A robotic mower cuts with three small blades that swing freely under a spinning carrier. Design the carrier. Heights are from the face of the motor's hub, on which it hangs.

- Hub: a boss 24.5 mm across with two flats 18.5 mm apart, reaching 7 mm down. Three M3 holes on a 38 mm circle, one of them on the centre line that runs parallel to the flats.
- Blade pivots: 70.5 mm from the axis, 120° apart, in line with the M3 holes. Each is an M4 screw with a 1.2 mm shoulder and 6 mm of thread. The blades' undersides run 9 mm below the hub's face, and their tips at radius 105.
- Speed 3,000 rpm, up to 0.27 N m. Each blade pulls outward with 25 N and may strike stones.
- A fixed guard lies 8 mm above the hub's face from radius 43 outward, and its pegs begin at radius 116.
- Owners change blades often, so the threads must last.
- Wet grass and grit. 10,000 a year.

The loads are small: at the rim the spin causes only about 1 MPa. Stones and wet grass matter more, so I mould the disc in glass-filled nylon, 3 mm thick and 175 mm across. The blades project past it.

The pivot faces must lie 9 - 1.2 = 7.8 mm below the hub. The disc therefore has a high centre, a cone, and a low outer ring. The cone stiffens it, and the raised centre keeps the three hub screws' heads above the ring's underside. The hole in the middle copies the boss with its flats, so it centres the disc, and the flats back up the clamped screws if they slip.

Threads in nylon would wear out with repeated blade changes. Each pivot has an 11 mm boss with a 5.6 mm hole for a brass M4 insert, and a rib ties it to the cone. The insert goes in from below, and the hole is 1.2 mm deeper than it is. All of it draws along the axis, so the mould needs no slides.

The part in build123d (millimetres):

```python
"""Disc. z = 0 is at the pivot faces and z points up; the hub's face lies at z = 7.8. CUT, DISC_Z and DISC_TOP are heights above the ground."""

import math
from build123d import *

WALL = 3
CORNER = WALL / 2
ROOT = 0.8  # radius at the roots of bosses and ribs
CUT = 50
PIVOT_R = 70.5
BLADE_ANGLES = (90, 210, 330)
DISC_R, DISC_STEP, DISC_CONE = 87.5, 80, (53.5, 57.5)
DISC_Z, DISC_TOP = CUT + 1.2, CUT + 9
HUB_BOSS = (24.5, 18.5, 7)  # diameter, across flats, length
HUB_PCD = 38
INSERT = (5.6, 6)  # hole and length of an M4 heat-set insert


def tan(degrees):
    return math.tan(math.radians(degrees))


def polar(r, degrees):
    return r * math.cos(math.radians(degrees)), r * math.sin(math.radians(degrees))


def outline(corners, grow=0, z=0):
    """The wire round anticlockwise corners (x, y, radius), moved out by grow."""
    marks = []
    for k, (x, y, r) in enumerate(corners):
        here = Vector(x, y, z)
        come = (here - Vector(*corners[k - 1][:2], z)).normalized()
        go = (Vector(*corners[(k + 1) % len(corners)][:2], z) - here).normalized()
        turn = math.atan2(come.cross(go).Z, come.dot(go))
        out = Vector(come.Y + go.Y, -come.X - go.X).normalized()
        here += out * (grow / math.cos(turn / 2))
        r = r and max(r + grow * math.copysign(1, turn), 0.5)
        leg = r * math.tan(abs(turn) / 2)
        marks.append((here - come * leg, here - out * math.copysign(r / math.cos(turn / 2) - r, turn), here + go * leg, r))
    edges = []
    for k, (start, middle, end, r) in enumerate(marks):
        edges.append(Edge.make_line(marks[k - 1][2], start))
        if r:
            edges.append(Edge.make_three_point_arc(start, middle, end))
    return Wire(edges)


def drafted(corners, z0, z1, draft, grow=0, level=None):
    """A prism whose sides lean out by draft as they rise; the corners hold at level (z0 if not given)."""
    level = z0 if level is None else level
    return Solid.make_loft([outline(corners, grow + (z - level) * tan(draft), z) for z in (z0, z1)], ruled=True)


def pin(at, root, tip, d, draft=0):
    """A round post or cored hole along z, d across at its tip and wider by draft toward its root."""
    plane = Plane((*at[:2], root), z_dir=(0, 0, 1 if tip > root else -1))
    length = abs(tip - root)
    return Solid.make_cone(d / 2 + length * tan(draft), d / 2, length, plane) if draft else Solid.make_cylinder(d / 2, length, plane)


def rib(a, b, root, tip, t=1.5, draft=0.6):
    """A rib from a to b, t thick at its tip."""
    along = (Vector(*b) - Vector(*a)).normalized()
    side = Vector(-along.Y, along.X) * (t / 2)
    corners = [(p.X, p.Y, 0) for p in (Vector(*a) - side, Vector(*b) - side, Vector(*b) + side, Vector(*a) + side)]
    return drafted(corners, *sorted((root, tip)), math.copysign(draft, root - tip), level=tip)


def turned(*points):
    """A solid of revolution about z from (radius, z) points; a third number rounds that corner."""
    return Solid.revolve(Face(Plane.XZ * outline([(*point, 0)[:3] for point in points])), 360, Axis.Z)


def sharp_edges(part, hollow, where):
    """The sharp edges, hollow or not, whose middle meets the condition where."""
    faces, found = {}, []
    for face in part.faces():
        for edge in face.edges():
            faces.setdefault(edge, []).append(face)
    for edge, pair in faces.items():
        spot = edge @ 0.5
        if len(pair) == 2 and where(spot):
            a, b = (face.normal_at(spot) for face in pair)
            if a.dot(b) < 0.95 and (a.cross(b).dot(edge % 0.5) < 0) == hollow:
                found.append(edge)
    return ShapeList(found)


def inner_edges(part, where=lambda at: True):
    return sharp_edges(part, True, where)


top, ring = DISC_TOP - DISC_Z, WALL
under = top - WALL
pivots = [polar(PIVOT_R, a) for a in BLADE_ANGLES]
with BuildPart() as disc:
    add(turned((0, under), (39, under), (43, under - 0.6), (DISC_CONE[0], under - 0.6, CORNER), (DISC_CONE[1], 0), (DISC_STEP, 0), (DISC_STEP + 0.6, 1.5, ROOT), (DISC_R, 1.5), (DISC_R, 4.2), (DISC_STEP - 1, 4.2),
               (DISC_STEP - 2, ring, CORNER), (DISC_CONE[1] + 1.3, ring, CORNER), (DISC_CONE[0] + 0.8, top), (0, top)))
    add([pin(at, 1, 9, 2 * INSERT[0], 1) for at in pivots] + [rib(polar(DISC_CONE[0] + 1.5, a), polar(PIVOT_R - 3.5, a), ring - 0.2, top - 1, 2) for a in BLADE_ANGLES])
    fillet(inner_edges(disc.part), ROOT)
    add([pin(at, -1, INSERT[1] + 1.2, INSERT[0]) for at in pivots], mode=Mode.SUBTRACT)
    with BuildSketch(Plane.XY.offset(under - 1)):
        Circle(HUB_BOSS[0] / 2 + 0.1)
        Rectangle(HUB_BOSS[1] + 0.2, 30, mode=Mode.INTERSECT)
        with PolarLocations(HUB_PCD / 2, 3, BLADE_ANGLES[0]):
            Circle(1.7)
    extrude(amount=WALL + 1, mode=Mode.SUBTRACT)
    add([pin(polar(HUB_PCD / 2, a), under - 1, under + 1, 9.5) for a in BLADE_ANGLES], mode=Mode.SUBTRACT)

result = disc.part
```
